A servo lies beside a linear module and drives its screw by belt. This piece joins the two and lets the belt be tensioned. Datum: the screw's axis and the bearing housing's rear face.
- Housing: spigot 29.96 mm across, 4.5 mm long; four M4 screws at ±17.5 mm across, ±12 mm up; a 3 mm dowel 26 mm toward the motor, 15.5 mm up, standing out 3.5 mm.
- Motor axis: 54.7 mm to the side, to be moved 1 mm outward and 2.5 inward.
- Motor carrier: 41.2 x 39.4 x 6 mm, reaching 21.5 mm outward from the motor's axis, with four M3 threads at ±10 and ±16.2 mm from the motor's axis. An M3 screw draws it outward from its edge. The motor's flange must not rub.
- The motor's pulley, 22 mm across, must pass through.
- Belt guard: four M3 screws at 82 mm on the motor's side and 26 mm on the other, ±18.5 mm up. Its skirt, 113.6 x 42.6 mm inside and 9 mm deep, goes over this piece; the skirt's middle lies 28 mm toward the motor, level with the axis.
- Belt pull: 80 N steady, 100 N at peaks.
- The machine base is 23 mm below the axis.

The belt only stays true if the motor slides square to the screw. So the carrier runs in a recess of this plate, and the recess is milled in one set-up with the spigot's bore and the dowel hole. The material is 6061-T6 plate, anodised with the fits masked.

The plate is 113.4 x 42.4 x 9 mm, which leaves 1.8 mm to the machine base. The recess is 5.8 mm deep for a 6 mm carrier. The carrier stands 0.2 mm proud, so the motor's flange clears the plate, and 3.2 mm remains for the clamping screws to grip.

Those screws move in slots 3.5 mm longer than their width, the full tensioning travel. A window 24 mm high passes the 22 mm pulley.

The tensioning screw lies in the plate's thickness. Its head pulls against a wall 3.65 mm thick between the recess and a notch in the outer edge. The belt guard's screws are threaded straight into the plate.

The model, in CadQuery:

```python
"""Pulley plate. x = 0 is the bearing housing's rear face, and the plate lies at -x; z is up from the machine base, so the screw's axis is at y = 0, z = 23; the motor lies at -y."""

import cadquery as cq

AXIS_Z = 23  # screw and motor
SIDES = (-1, 1)
LEAD_IN = 0.5
CLEAR = {2.5: 2.9, 3: 3.4, 4: 4.5, 5: 5.5}  # ISO 273 medium
SPIGOT_D = 30
SMALL_C = 0.3
CENTRES, TENSION_TRAVEL = 54.7, (-1, 2.5)  # slid right in, the motor gives the belt 5 mm of slack; only its own pulley has flanges
CASE_Y = (-86, 30)
CASE_H = 45
CASE_MID = sum(CASE_Y) / 2
CASE_W = CASE_Y[1] - CASE_Y[0]
SKIRT_T = 1.2
RELIEF = 8
CASE_M = 3
CASE_HOLES = [(CASE_MID + s * (CASE_W - RELIEF) / 2, AXIS_Z + t * (CASE_H - RELIEF) / 2) for s in SIDES for t in SIDES]
PLATE_T, PLATE_PLAY, PLATE_R = 9, 0.1, 2.2  # pulley plate
PLATE_M = 4
PLATE_SINK_D = 8
PLATE_SINK = 4.2
PLATE_HOLES = [(s * 17.5, AXIS_Z + t * 12) for s in SIDES for t in SIDES]
PLATE_DOWEL, PLATE_DOWEL_D = (-26, 38.5), 3.03  # clocks the plate on its spigot
MOTOR_PLATE_T = 6
MOTOR_PLATE_H = 39.4
MOTOR_PLATE_Y = (-21.5, 19.7)
RECESS, RECESS_PLAY, RECESS_R, WINDOW_W = 5.8, 0.15, 3.5, 24
SLIDE_M, SLIDE_HOLES = 3, [(s * 10, t * 16.2) for s in SIDES for t in SIDES]
JACK_M, JACK_Y, JACK_NOTCH_W, JACK_NOTCH_R = 3, -81, 11, 2.5
JACK_X = MOTOR_PLATE_T / 2 - RECESS  # from the pulley plate's face

SLOT_L, SLOT_SHIFT = TENSION_TRAVEL[1] - TENSION_TRAVEL[0], sum(TENSION_TRAVEL) / 2
PLATE_SIZE = (CASE_W - 2 * (SKIRT_T + PLATE_PLAY), CASE_H - 2 * (SKIRT_T + PLATE_PLAY))
SLIDE_Y = SLOT_SHIFT - CENTRES  # the middle of the motor's travel
MOTOR_PLATE_W, MOTOR_PLATE_MID = MOTOR_PLATE_Y[1] - MOTOR_PLATE_Y[0], sum(MOTOR_PLATE_Y) / 2
RECESS_SIZE = (MOTOR_PLATE_W + SLOT_L + 2 * RECESS_PLAY, MOTOR_PLATE_H + 2 * RECESS_PLAY)


def rounded_block(y, size, depth, r):
    """A block with rounded corners, from x = 0 to -depth, centred on the screw's height."""
    return (
        cq.Workplane("YZ", origin=(0, y, AXIS_Z))
        .rect(*size)
        .extrude(-depth)
        .edges("|X")
        .fillet(r)
    )


plate = rounded_block(CASE_MID, PLATE_SIZE, PLATE_T, PLATE_R)

# the motor's pulley passes the window; the motor plate's screws move in the slots
slide = cq.Workplane("YZ", origin=(0, SLIDE_Y, AXIS_Z))
window = slide.slot2D(SLOT_L + WINDOW_W, WINDOW_W).extrude(-PLATE_T)
slots = (
    cq.Workplane("YZ", origin=(0, SLIDE_Y, AXIS_Z))
    .pushPoints(SLIDE_HOLES)
    .slot2D(SLOT_L + CLEAR[SLIDE_M], CLEAR[SLIDE_M])
    .extrude(-PLATE_T)
)
plate = plate.cut(window).cut(slots)

plate = plate.cut(rounded_block(SLIDE_Y + MOTOR_PLATE_MID, RECESS_SIZE, RECESS, RECESS_R))

# room for the jack screw's head
plate = plate.cut(
    rounded_block(JACK_Y - JACK_NOTCH_W / 2, (JACK_NOTCH_W, JACK_NOTCH_W), RECESS, JACK_NOTCH_R)
)
plate = plate.cut(
    cq.Workplane("XZ", origin=(JACK_X, JACK_Y, AXIS_Z))
    .circle(CLEAR[JACK_M] / 2)
    .extrude(-JACK_NOTCH_W)
)

plate = (
    plate.copyWorkplane(cq.Workplane("YZ"))
    .pushPoints([(0, AXIS_Z)])
    .cskHole(SPIGOT_D, SPIGOT_D + 2 * LEAD_IN, 90)
    .pushPoints([PLATE_DOWEL])
    .cskHole(PLATE_DOWEL_D, PLATE_DOWEL_D + 2 * SMALL_C, 90)
    .pushPoints(PLATE_HOLES)
    .hole(CLEAR[PLATE_M])
    .pushPoints(CASE_HOLES)
    .hole(CASE_M)
)
plate = plate.cut(
    cq.Workplane("YZ", origin=(-PLATE_T, 0, 0))
    .pushPoints(PLATE_HOLES)
    .circle(PLATE_SINK_D / 2)
    .extrude(PLATE_SINK)
)

result = plate
```
